Design the soft foot of a drone's landing skid. The skid is a carbon tube, 16 mm across, lying level; four feet carry the machine.

- At the skid's middle sits a metal fitting that reaches 10.5 mm below the tube's axis. On flat ground it must never touch, even at the rated 30 kg, which is 74 N a foot.
- 236 mm of tube are free between that fitting and the tube's end.
- The foot goes on over the end, past a rubber plug 15.4 mm across. It has to hold without glue, so that worn ones can be changed in the field.

Expect grass, gravel and wet concrete. 800 a year are needed, too few for a mould of their own.

Foam tube, spun on a mandrel and cut to shape, needs no mould.

The outside diameter follows from the fitting. At 28 mm, the foot's underside would be 14 mm below the axis, 3.5 mm lower than the fitting. I estimate that 74 N would press that foam down by about 2.6 mm, which leaves 0.9 mm. But the tube bends too: with its 1 mm wall and a modulus of about 70 GPa, 74 N some 180 mm out from the fitting bends it by about 1.5 mm. Such a foot would be about 0.6 mm short, and the fitting would touch the ground at the rated load. So the outside diameter is 34 mm: the underside is 17 mm below the axis, 6.5 mm lower than the fitting. The thicker foam gives by about 3.2 mm and the tube by 1.5 mm, which leaves 1.8 mm; this is to be tested with the foam we buy, on the bent tube.

The bore is 15 mm. It stretches by 1 mm over the 16 mm tube and grips it without glue, and it pulls off by hand. The plug, at 15.4 mm, lets it pass.

A length of 115 mm spreads the load and takes less than half of the free tube. Six grooves, 2 mm wide and 1 mm deep, ring the outside at 17 mm pitch. Both ends are chamfered by 2 mm.

The part in FreeCAD (millimetres):

```python
"""Foam sleeve. Ribbed sponge tube, stretched over the skid."""

import FreeCAD as App
import Part
from FreeCAD import Vector

FOAM_D = 34  # keeps the fitting off the ground when the foam gives and the skid bends
FOAM_L = 115
FOAM_BORE = 15
FOAM_GROOVES, FOAM_PITCH, FOAM_GROOVE = 6, 17, (2, 1)
Z = Vector(0, 0, 1)


def turn(profile, at=Vector(0, 0, 0), along=Z):
    """Revolves a profile of (radius, height) about a line."""
    points = [Vector(x, 0, z) for x, z in profile]
    face = Part.Face(Part.makePolygon(points + points[:1]))
    face.Placement = App.Placement(at, App.Rotation(Z, along))
    return face.revolve(at, along, 360)


FOAM_RINGS = [FOAM_L / 2 + (k - (FOAM_GROOVES - 1) / 2) * FOAM_PITCH for k in range(FOAM_GROOVES)]

r, (width, deep) = FOAM_D / 2, FOAM_GROOVE
ribs = [p for z in FOAM_RINGS for p in ((r, z - width / 2), (r - deep, z - width / 2), (r - deep, z + width / 2), (r, z + width / 2))]
piece = turn([(FOAM_BORE / 2, 0), (r - 2, 0), (r, 2), *ribs, (r, FOAM_L - 2), (r - 2, FOAM_L), (FOAM_BORE / 2, FOAM_L)])

result = piece
Part.show(result)
```
